A twin missile launcher hangs under a toy quadcopter. This is its upper half; it meets the lower at z 15.5. x forward from mid-craft, z from the ground.

- Craft's belly: z 19.5, with 3 mm bosses down to z 15.5 at x 0.3 and 8.3, y ±16.6. It is open for the sector at x 13.4 to 16.5, y −3.45 to 3.25, and for the motor lead at x −20.5 to −15.9, y ±7.
- Centred on z 15.5:
  - missiles, 3.2 mm, y ±11
  - plungers, 4.3 mm; faces travel x −8 to 3, then stop; springs push 1.6 N back at x −18
  - motor, 6 × 15 mm, y 4.5, front x 12.4
  - toothed sector, radius 8.3, x 13.7 to 16.1, on 1.6 mm journals at y −4.95; stop its upper flank 63.3° from horizontal, against 4.7 mN m
  - latch springs, 2 mm, x 19, outer ends y ±17.6
- Latch pins, 1.6 mm, rise at (23.2, ±14.4).
- Link, x 16.8 to 19, top z 13.9: hold down.
- Motor lead exits upward near x −18.
- Screws from below, thread-forming, 1.4 × 5 mm, heads seated at z 13.4: (−14, −4), (6, −4).
- 100,000 yearly.

Nearly everything inside lies on one plane, z 15.5, so the two halves part there. Each round bore becomes an open trough in either half, and the mould needs no long core pins. ABS keeps these seats stiff and true.

The roof is 1 mm thick and rests flat under the belly. Ribs hang from it and form the upper halves of the 4.6 mm plunger tubes, which leaves 0.15 mm of play a side. At x 3 a 1.1 mm cross wall has a hole of only 3.5 mm: the missile passes and the plunger stops. Another wall at x −18 takes the springs' push.

The sector swings higher than the roof, so it gets an opening. The end of that opening leans at the flank's own angle, and the sector stops on a face instead of an edge.

Two small fingers end 0.15 mm above the link and keep it down. Holes in the roof steady the tops of the latch pins, and the belly's bosses drop through two slots.

CAD program (CadQuery, mm):

```python
"""Launcher base."""

import math
import cadquery as cq

BELLY = 19.5  # underside of the lower shell
ABS_WALL = 0.9
DRAFT = 1
PLAY = 0.1  # a side, between mouldings
PILOT = 1.1
BOSS_D = 3
SKID_X = 4.3
SKID_SCREWS = [(SKID_X + u, side * 16.6) for side in (1, -1) for u in (-4, 4)]
BORE_Z, BORE_Y = 15.5, 11  # missiles, motor and sector lie in the plane where base and cover meet
LAUNCHER_LINE = [(27.5, 17), (23.5, 20.5), (-5, 20.5), (-18, 17.4), (-21.8, 11)]
GEARBOX = [[(27.2, 16.6), (25, 18.5), (12.4, 18.5)], [(26.6, 14.4), (24.8, 16), (12.5, 16)]]  # its rim and its floor
LAUNCHER_SCREWS = [(-14, -4), (6, -4)]
TUBE_D, TUBE_REAR, TUBE_STOP, STOP_T, TUBE_END, MUZZLE_D, MUZZLE = 4.6, -18, 3, 1.1, 15.6, 3.5, (25.4, 30)
BREECH_T = 1.2
MISSILE_D = 3.2
TRIP_D = 6
TRIP_L = 15
TRIP_NOSE = 2.2
TRIP_Y, GEAR_WALL, GEAR_X = 4.5, 12.4, (13.7, 16.2)
MODULE = 0.3
PINION_TEETH = 9
SECTOR_TEETH = 54
SECTOR_CUT = 10
JOURNAL_PLAY, TRIP_PLAY = 0.05, 0.02  # a side; the mesh bears their sum either way
SECTOR_Y = TRIP_Y - MODULE * (PINION_TEETH + SECTOR_TEETH) / 2
SECTOR_SWING = 30
JOURNAL_D = 1.6
SECTOR_FLANK = 180 * SECTOR_CUT / SECTOR_TEETH
STOP_ANGLE = SECTOR_FLANK + SECTOR_SWING  # of the two faces that stop the sector's flanks, from Y
LINK_X = (16.8, 19)
LINK_Z = (10.9, 13.9)
GUIDE_X = 19.2  # wall in front of the link, with the sector's front bearing
FINGERS, FINGER_D = (4, -7.8), 1.4  # hold the link down
LATCH_PIVOT = (23.2, 14.4)
LATCH_PIN = 1.6
LATCH_FACE = BORE_Y + MISSILE_D / 2 + 0.2
LATCH_SPRING_X, LATCH_SPRING_SEAT = 19, 17.6
LATCH_SPRING_D = 2


def slope(angle):
    return math.tan(math.radians(angle))


def both_sides(half):
    """A whole outline from its left half, which runs from the front to the rear."""
    return [*half, *((x, -y) for x, y in reversed(half))]


def rectangle(x0, x1, y0, y1):
    return [(x0, y0), (x1, y0), (x1, y1), (x0, y1)]


def inset(outline, by):
    """The outline with its edges moved inward."""
    sides = list(zip(outline, [*outline[1:], outline[0]]))
    turn = math.copysign(1, sum(a[0] * b[1] - b[0] * a[1] for a, b in sides))
    lines = []
    for a, b in sides:
        nx, ny = turn * (a[1] - b[1]) / math.dist(a, b), turn * (b[0] - a[0]) / math.dist(a, b)
        lines.append((nx, ny, nx * a[0] + ny * a[1] + by))
    return [((c * e - f * b) / (a * e - d * b), (a * f - d * c) / (a * e - d * b)) for (a, b, c), (d, e, f) in zip([lines[-1], *lines], lines)]


def between(first, z0, second, z1):
    """A straight-sided solid from one outline to another."""
    return (
        cq.Workplane("XY", origin=(0, 0, z0))
        .polyline(first).close()
        .workplane(offset=z1 - z0)
        .polyline(second).close()
        .loft(ruled=True)
    )


def prism(outline, z0, z1, draft=0):
    """The outline at z0, drawn in by the draft toward z1."""
    if draft:
        return between(outline, z0, inset(outline, abs(z1 - z0) * slope(draft)), z1)
    return cq.Workplane("XY", origin=(0, 0, z0)).polyline(outline).close().extrude(z1 - z0)


def post(at, d, z0, z1, draft=DRAFT):
    """A round boss, d across at z0 and thinner by the draft toward z1."""
    height = abs(z1 - z0)
    up = cq.Vector(0, 0, math.copysign(1, z1 - z0))
    return cq.Workplane(obj=cq.Solid.makeCone(d / 2, d / 2 - height * slope(draft), height, cq.Vector(*at, z0), up))


def pin(at, d, z0, z1, plane="XY"):
    """A straight core pin."""
    return cq.Workplane(plane).workplane(offset=z0).center(*at).circle(d / 2).extrude(z1 - z0)


def rod(y, z, d, x0, x1):
    """A cylinder along X."""
    return pin((y, z), d, x0, x1, "YZ")


def together(*shapes):
    """Several solids on one workplane."""
    solids = cq.Workplane("XY")
    for shape in shapes:
        solids.add(shape)
    return solids


def pair(shape):
    return together(shape, shape.mirror("XZ"))


SECTOR_WINDOW = rectangle(GEAR_X[0] - 0.3, GEAR_X[1] + 0.3, SECTOR_Y + 1.5, SECTOR_Y + 8.2)
LEAD_WINDOW = rectangle(-20.5, -15.9, -7, 7)  # the launcher's plug and the slack of its lead pass through
ROOF = BELLY - 1
TUBE_OUT = TUBE_D / 2 + ABS_WALL
TRIP_REAR = GEAR_WALL - TRIP_L


def launcher_bores():
    """Half of each lies in the base and half in the cover."""
    return together(
        pair(rod(BORE_Y, BORE_Z, TUBE_D, TUBE_REAR, TUBE_STOP)),
        pair(rod(BORE_Y, BORE_Z, TUBE_D, TUBE_STOP + STOP_T, TUBE_END)),
        pair(rod(BORE_Y, BORE_Z, MUZZLE_D, TUBE_STOP, MUZZLE[1] + 1)),
        pair(pin((LATCH_SPRING_X, BORE_Z), LATCH_SPRING_D + 0.3, -LATCH_SPRING_SEAT, -LATCH_FACE, "XZ")),
        rod(TRIP_Y, BORE_Z, TRIP_D + 2 * TRIP_PLAY, TRIP_REAR - PLAY, GEAR_WALL),
        rod(TRIP_Y, BORE_Z, TRIP_NOSE + 0.3, GEAR_WALL, GEAR_X[0]),
        rod(SECTOR_Y, BORE_Z, JOURNAL_D + 2 * JOURNAL_PLAY, GEAR_WALL - 1.1, GUIDE_X + 2),
    )


def launcher_walls(z0, z1):
    """What both halves have: the tubes' end walls, the muzzles' roots, the latch springs' seats and the sector's front bearing."""
    blocks = [rectangle(TUBE_END, TUBE_END + 1, BORE_Y - TUBE_OUT, BORE_Y + TUBE_OUT),
              rectangle(MUZZLE[0], GEARBOX[0][0][0] - 0.3, BORE_Y - 2.9, BORE_Y + 2.9),
              rectangle(LATCH_SPRING_X - 2, LATCH_SPRING_X + 2, LATCH_SPRING_SEAT - 0.9, LATCH_SPRING_SEAT + 1)]
    return together(*(pair(prism(block, z0, z1, 0.6)) for block in blocks),
                    prism(rectangle(GUIDE_X, GUIDE_X + 1, SECTOR_Y - 2.2, SECTOR_Y + 2.2), z0, z1, 0.6))


def muzzles(low, high):
    tube = rod(BORE_Y, BORE_Z, MUZZLE_D + 2, GEARBOX[0][0][0] - 0.4, MUZZLE[1])
    return pair(tube.intersect(prism(rectangle(0, 40, -20, 20), low, high)))


def stop_y(z):
    """Where a flank of the sector lies at the end of its swing."""
    return SECTOR_Y + abs(z - BORE_Z) / slope(STOP_ANGLE)


def sector_opening():
    """Through the base's roof; its leaning end stops the sector."""
    (x0, _), (x1, _), (_, far), _ = SECTOR_WINDOW
    return between(rectangle(x0, x1, stop_y(ROOF - 0.05), far), ROOF - 0.05, rectangle(x0, x1, stop_y(BELLY), far), BELLY)


def launcher_openings():
    """Through the base's roof: for the sector, the lead, the belly's bosses and the latch pins, and one to lighten it."""
    reach = BOSS_D / 2 + PLAY
    bosses = rectangle(SKID_SCREWS[0][0] - reach, SKID_SCREWS[1][0] + reach, SKID_SCREWS[0][1] - reach, SKID_SCREWS[0][1] + reach)
    return together(
        sector_opening(),
        prism(LEAD_WINDOW, ROOF - 0.05, BELLY + 1),
        prism(rectangle(-11.5, -2, -7, 7), ROOF - 0.05, BELLY + 1),
        pair(prism(bosses, ROOF - 0.05, BELLY + 1)),
        pair(pin(LATCH_PIVOT, LATCH_PIN + PLAY, ROOF - 0.05, BELLY + 1)),
    )


def rib(*corners):
    return prism(rectangle(*corners), ROOF, BORE_Z, 0.6)


def make_launcher_base():
    outline, inner = both_sides(LAUNCHER_LINE), BORE_Y - TUBE_OUT
    base = prism(outline, BORE_Z, BELLY, DRAFT)
    base = base.cut(prism(inset(outline, ABS_WALL + 0.1), BORE_Z, ROOF, DRAFT))
    for side in (1, -1):  # the tubes' sides
        base = base.union(pair(rib(TUBE_REAR - 0.5, TUBE_END + 0.5, *sorted(BORE_Y + side * (TUBE_D / 2 + step) for step in (-0.1, 1)))))
    return (
        base
        .union(pair(prism(rectangle(TUBE_REAR - 0.5, TUBE_END + 0.5, BORE_Y - 0.5, BORE_Y + 0.5), BORE_Z + 2, ROOF)))
        .union(pair(rib(TUBE_REAR - BREECH_T, TUBE_REAR + 0.2, BORE_Y - TUBE_OUT, BORE_Y + TUBE_OUT)))
        .union(pair(rib(TUBE_STOP - 0.05, TUBE_STOP + STOP_T + 0.05, BORE_Y - TUBE_OUT + 0.3, BORE_Y + TUBE_OUT - 0.3)))  # stops the plunger
        .union(launcher_walls(ROOF, BORE_Z))
        .union(pair(rib(LATCH_SPRING_X - 0.5, LATCH_SPRING_X + 0.5, LATCH_SPRING_SEAT, LAUNCHER_LINE[1][1] - 0.5)))
        .union(rib(GEAR_WALL - 0.05, GEAR_WALL + 1.05, -inner - 0.3, inner + 0.3))
        .union(rib(GEAR_WALL - 2, GEAR_WALL + 0.3, -inner - 0.3, SECTOR_Y + 1.9))
        .union(together(*(rib(x, x + 1, TRIP_Y - TRIP_D / 2 - 1, inner + 0.3) for x in (TRIP_REAR + 2, GEAR_WALL - 3.5))))  # the motor's cradle
        .union(muzzles(BORE_Z, BELLY))
        .union(together(*(post(at, BOSS_D, ROOF, BORE_Z) for at in LAUNCHER_SCREWS)))
        .union(together(*(post((sum(LINK_X) / 2, y), FINGER_D, LINK_Z[1] + 0.15, ROOF, -0.6) for y in FINGERS)))
        .cut(launcher_bores())
        .cut(together(*(pin(at, PILOT, BORE_Z, BELLY - 0.6) for at in LAUNCHER_SCREWS)))
        .cut(launcher_openings())
    )


result = make_launcher_base()
```
